The fixed core of a drone's rotor motor carries winding and bearings. Datum: its mounting face; z up the rotor axis (mm).
- Mount below: a 27.9 mm pilot, 3 high; a 6 mm dowel at (22, 0), 3 high; M5 screws at (±16, ±34), reaching 9 in.
- Bearings 15 x 28 x 7: undersides at z 10 and 41. The upper one floats on a wave washer 1.4 high.
- The rotor's lift pulls the lower bearing upward.
- Winding: 36 bore, z 20 to 42, bonded on. Its coil ends begin at z 16. Its lead tail, 24 wide, leaves toward -x at z 0 to 9.
- A bell of 116 diameter turns above z 12. It draws cooling air, which must enter from below.
- Loads: 450 N lift, 24 N m torque, 22 N m tilting.
- Room below the bell: 116 diameter.
- Dust, rain, spray.
- 8,000 a year.

Hub, plate and bosses make one compact shape, so I die-cast it in A380 and turn only the seats.

The lower bearing is pressed into a 27.98 mm bore, up against a shoulder, so lift bears on solid metal and not on the press fit. The upper seat is 28.02 mm, which lets that bearing slide on its washer. The bearings' centres are 31 mm apart, so 22 N m of tilting loads each with 710 N.

The hub is turned to 35.94 mm for the winding and keeps a 4 mm wall round the upper bearing. The bond carries 24 N m on 2,490 mm2, about 0.5 MPa.

The plate is 100 mm across and 3.5 mm thick, stiffened by a rim 10 mm high, which ends 2 mm under the bell. Four 11 mm bosses take the M5 threads and stay 5 mm below the coils. Three 16 mm holes let air in, and the notch for the lead tail is a fourth inlet.

The part in CadQuery (millimetres):

```python
"""Motor base. Its mounting face is on z = 32, so heights here are 32 more than in the brief."""

from math import radians, tan
import cadquery as cq


def across(x0, x1, y0, y1):
    return [(x, y) for x in (x0, x1) for y in (y0, y1)]


DOWEL_D = 6
MOUNT_TOP = 32
MOTOR_SCREWS = across(-16, 16, -34, 34)
MOUNT_DOWEL_X = 22
PHASE_TAIL = (-68, 12, 32, 41)
BASE_D = 100
AIR_INLETS = [(37, 0), (0, 37), (0, -37)]
STATOR_BORE = 36
STATOR_Z = (52, 74)
BEARING_D = 28
BEARING_W = 7
BEARING_Z = (42, 73)
BEARING_SEATS = (BEARING_D - 0.02, BEARING_D + 0.02)
WAVE_WASHER = (23, 27.6, 0.3, 1.4)  # inside, outside, sheet and working height
WAVE_SEAT = BEARING_Z[1] - WAVE_WASHER[3]


def turn(profile, origin=(0, 0, 0)):
    """Revolves a profile of (radius, height) about the vertical through the origin."""
    return cq.Workplane("XZ", origin=origin).polyline(profile).close().revolve(360, (0, 0, 0), (0, 1, 0))


def cone(d, start, end, draft, at):
    """Bosses or core pins, d across at their start."""
    return cq.Workplane("XY", origin=(0, 0, start)).pushPoints(at).circle(d / 2).extrude(end - start, taper=draft)


def base_casting():
    z, top, r, seat = MOUNT_TOP, BEARING_Z[1] + BEARING_W, BASE_D / 2, BEARING_D / 2
    base = turn([(seat - 0.25, z), (r, z), (r - 0.3, z + 10), (r - 2.8, z + 10), (r - 3.2, z + 3.5), (20.4, z + 3.5), (20, STATOR_Z[0] + 0.5), (STATOR_BORE / 2 + 0.8, STATOR_Z[0] + 0.5),
                 (STATOR_BORE / 2 + 0.3, top), (seat - 0.3, top), (seat - 0.6, WAVE_SEAT + 0.5), (12.2, WAVE_SEAT + 0.5), (12.8, BEARING_Z[0] + BEARING_W - 0.5), (seat - 0.75, BEARING_Z[0] + BEARING_W - 0.5)])
    base = base.edges("%CIRCLE").edges(cq.selectors.BoxSelector((-1, -1, z + 3), (1, 1, z + 4))).fillet(1.5)
    base = base.union(cone(11.5, z + 1, z + 11, 2, MOTOR_SCREWS))
    base = base.union(cone(10.5, z + 1, z + 8, 2, [(MOUNT_DOWEL_X, 0)]))
    base = base.cut(cone(16, z, z + 4, 3, AIR_INLETS))
    # the winding's tail, and the fourth inlet
    tail = cq.Sketch().rect(r + 6 - 29, 2 * PHASE_TAIL[1] + 1).vertices().fillet(4)
    return base.cut(cq.Workplane("XY", origin=((-r - 6 - 29) / 2, 0, z)).placeSketch(tail).extrude(10, taper=-2))


top, (seat, slide) = BEARING_Z[1] + BEARING_W, (d / 2 for d in BEARING_SEATS)
base = base_casting()
base = base.cut(turn([(0, MOUNT_TOP), (seat + 0.5, MOUNT_TOP), (seat, MOUNT_TOP + 0.5), (seat, BEARING_Z[0] + BEARING_W), (0, BEARING_Z[0] + BEARING_W)]))
base = base.cut(turn([(0, WAVE_SEAT), (slide, WAVE_SEAT), (slide, top - 0.5), (slide + 0.5, top), (STATOR_BORE / 2 - 0.53, top), (STATOR_BORE / 2 - 0.03, top - 0.5), (STATOR_BORE / 2 - 0.03, STATOR_Z[0]),
                      (24, STATOR_Z[0]), (24, top + 2), (0, top + 2)]))

# M5 threads, through their bosses
base = base.cut(cq.Workplane("XY", origin=(0, 0, MOUNT_TOP)).pushPoints(MOTOR_SCREWS).circle(5 / 2).extrude(12.7))

# dowel hole, with its drill point and countersink
hole_r, sink_r = (DOWEL_D + 0.1) / 2, (DOWEL_D + 1) / 2
base = base.cut(turn([(0, -2), (sink_r, -2), (sink_r, 0), (hole_r, sink_r - hole_r), (hole_r, 4.5), (0, 4.5 + hole_r * tan(radians(31)))], (MOUNT_DOWEL_X, 0, MOUNT_TOP)))

result = base
```
